A fitter shortens an air cylinder's stroke by moving a stop along its rear rod. You're designing that stop, 3,000 a year.

Datum is the end of the rod's plain 16 mm shank. Behind it run 63 mm of M12 x 1.25 thread, the first 2.5 mm a relief. The stop's front face must lock anywhere from the datum to 40 mm ahead of it, over the shank. A lock nut, 7 mm thick and 17 mm across flats, jams behind it at 20 N m while a second spanner holds the stop.

On the front sits a soft buffer, 30 mm in diameter with a 17 mm bore. Its hub is 21 mm in diameter and 4 mm long, with a 21.8 mm bead on the rear half. Ahead of the stop it is 5.5 mm thick, and it closes on the rear cover's boss, 0.5 mm below the end face of the cylinder's body. The shank's end then stands 5 mm out of that face at full stroke. Thrust is 1,056 N. The whole cylinder weighs about 0.75 kg without this part and may reach 1.0 kg.

Reaching 40 mm ahead of the thread calls for a hollow sleeve. A 17 mm bore, 41 mm deep, slides over the shank with 1 mm of travel to spare. The remaining 14 mm are threaded M12 x 1.25. Total length is 55 mm, which with the 7 mm lock nut leaves 1 mm of the rod's thread.

In steel this would weigh about 240 g and use up the mass limit. In 6061-T6 it is near 85 g. Even at the shortest stroke, where the relief costs some thread, about 12 mm still engages.

The outside is 32 mm, enough to back the whole buffer. A 21 mm seat with a 22 mm groove takes the buffer's hub and bead. At the rear, a hexagon 27 mm across flats and 10 mm long takes the second spanner.

At full stroke the buffer draws 45 mm away from the rear cover, then closes on it with up to 1,056 N, enough to crush a finger. Nothing on the stop can prevent that, as the buffer has to meet the cover. So the machine's designer is asked for a fixed guard against the body's end face, closed at the rear and in place before the cylinder gets air. The rod's end reaches 5 + 63 + 45 = 113 mm behind that face and the stop is 32 mm across, so a guard 120 mm long and 40 mm wide inside clears both. It comes off only with the air off, to set the stop.

It is turned, drilled and tapped from bar. The hexagon is milled, and the piece is anodised black.

The part in FreeCAD (millimetres):

```python
"""Stop nut. z runs backward from its front face, which lies at the shank's end when set to full stroke."""

import math

import FreeCAD as App
import Part
from FreeCAD import Vector

ADJUSTMENT = 40
EDGE = 0.3  # broken edges and small lead-ins
LEAD_IN = 0.5
BOSS_SUNK = 0.5
ROD_PROUD = 5  # each shank's end stands this far out of the body when drawn in
TAIL_THREAD = 12
STOP_D, STOP_L = 32, 55
STOP_AF, STOP_HEX_L, STOP_HEX_D, STOP_TAPER_L = 27, 10, 30.5, 5
BUFFER_T = 5.5
BUFFER_HUB_D = 21
BUFFER_HUB_L = 4
BUFFER_BEAD_D = 21.8
BUFFER_BEAD_W = 2
BEAD_GROOVE_D = BUFFER_BEAD_D + 0.2
STOP_TRAVEL = ADJUSTMENT + 1  # with room for the buffer's give
STOP_BORE, STOP_BORE_DEPTH = 17, ROD_PROUD + STOP_TRAVEL + BOSS_SUNK - BUFFER_T  # swallows the shank


def half_section(*points):
    """The face for a revolve about Z, from (diameter, z) points."""
    corners = [Vector(0, d / 2, z) for d, z in points]
    return Part.Face(Part.makePolygon(corners + corners[:1]))


tail = STOP_L - STOP_HEX_L
nut = half_section(
    (STOP_D - 2 * LEAD_IN, 0),
    (STOP_D, LEAD_IN),
    (STOP_D, tail - STOP_TAPER_L),
    (STOP_HEX_D, tail),
    (STOP_HEX_D, STOP_L - EDGE),
    (STOP_HEX_D - 2 * EDGE, STOP_L),
    (TAIL_THREAD + 2 * EDGE, STOP_L),
    (TAIL_THREAD, STOP_L - EDGE),
    (TAIL_THREAD, STOP_BORE_DEPTH),
    (STOP_BORE, STOP_BORE_DEPTH),
    # Seat for the buffer's hub, with the groove for its bead
    (STOP_BORE, BUFFER_HUB_L),
    (BEAD_GROOVE_D, BUFFER_HUB_L),
    (BEAD_GROOVE_D, BUFFER_HUB_L - BUFFER_BEAD_W),
    (BUFFER_HUB_D, BUFFER_HUB_L - BUFFER_BEAD_W),
    (BUFFER_HUB_D, LEAD_IN),
    (BUFFER_HUB_D + 2 * LEAD_IN, 0),
).revolve(Vector(0, 0, 0), Vector(0, 0, 1), 360)

# Hexagon
corner_r = STOP_AF / 2 / math.cos(math.radians(30))
corners = [
    Vector(corner_r * math.cos(math.radians(60 * i)), corner_r * math.sin(math.radians(60 * i)), tail)
    for i in range(6)
]
hexagon = Part.Face(Part.makePolygon(corners + corners[:1])).extrude(Vector(0, 0, STOP_HEX_L))
nut = nut.cut(Part.makeCylinder(STOP_D, STOP_HEX_L, Vector(0, 0, tail)).cut(hexagon))

result = nut
Part.show(result)
```
